Needed: 100 a year of the part that keeps a 19 kg battery pack in its bay at the rear of an indoor robot. The bay's walls end in flanges with M5 nuts 136 mm either side of the middle, all at one height. The pack's rear face stands 3 mm proud of these flanges and has a recess across it, 44 mm high and 7 mm deep, centred on the nuts. A foam pad, 200 × 30 mm and 4 mm thick when squeezed, lies in the recess between pack and part. The battery door's two 12 mm magnets must hold on the part's outer face, 80 mm either side of the middle. If the robot is laid on its back, the whole pack rests here. One person must be able to free the pack with a hand tool.

The magnets call for steel, and the recess leaves 3 mm beside the squeezed pad, so this is a flat strip of 3 mm S235. It lies flush with the pack's end, and the door needs no catch of its own.

On its back the robot puts 19 × 9.81 = 186 N on the strip, spread over the 200 mm pad between screws 272 mm apart. The bending moment is 93 × (136 − 50) = 8,000 N mm. At 40 mm high the section modulus is 60 mm³, which gives 133 MPa, below the 235 MPa yield. A height of 40 mm also backs the whole pad and leaves 2 mm to the recess above and below.

Two M5 screws hold it, and undoing them frees the pack. The strip is 292 mm long, laser cut with 4 mm corners and tumbled, as hands reach past it at every battery change. Zinc plating keeps it from rusting and adds next to nothing between magnet and steel.

The part in OpenSCAD (millimetres):

```openscad
// Battery bar, drawn in its place in the robot.
//
// The origin lies on the floor, midway between the drive wheels; y points to
// the rear and z up. The flanges' faces lie at y = BAY_END, and the nuts at
// z = BAR_Z.

$fn = 96;

SHEET = 3;
WALL_SCREW_X = 136;
BAY_END = 296;
BAR_Z = 235;
CLEAR = 5.5;
SIDES = [1, -1];

module rounded_rectangle(size, r) {
    offset(r = r)
        square([size.x - 2 * r, size.y - 2 * r], center = true);
}

module bar() {
    translate([0, BAY_END + SHEET, BAR_Z])
        rotate([90, 0, 0])
            linear_extrude(height = SHEET)
                difference() {
                    rounded_rectangle([2 * WALL_SCREW_X + 20, 40], 4);
                    for (s = SIDES)
                        translate([s * WALL_SCREW_X, 0])
                            circle(d = CLEAR);
                }
}

bar();
```
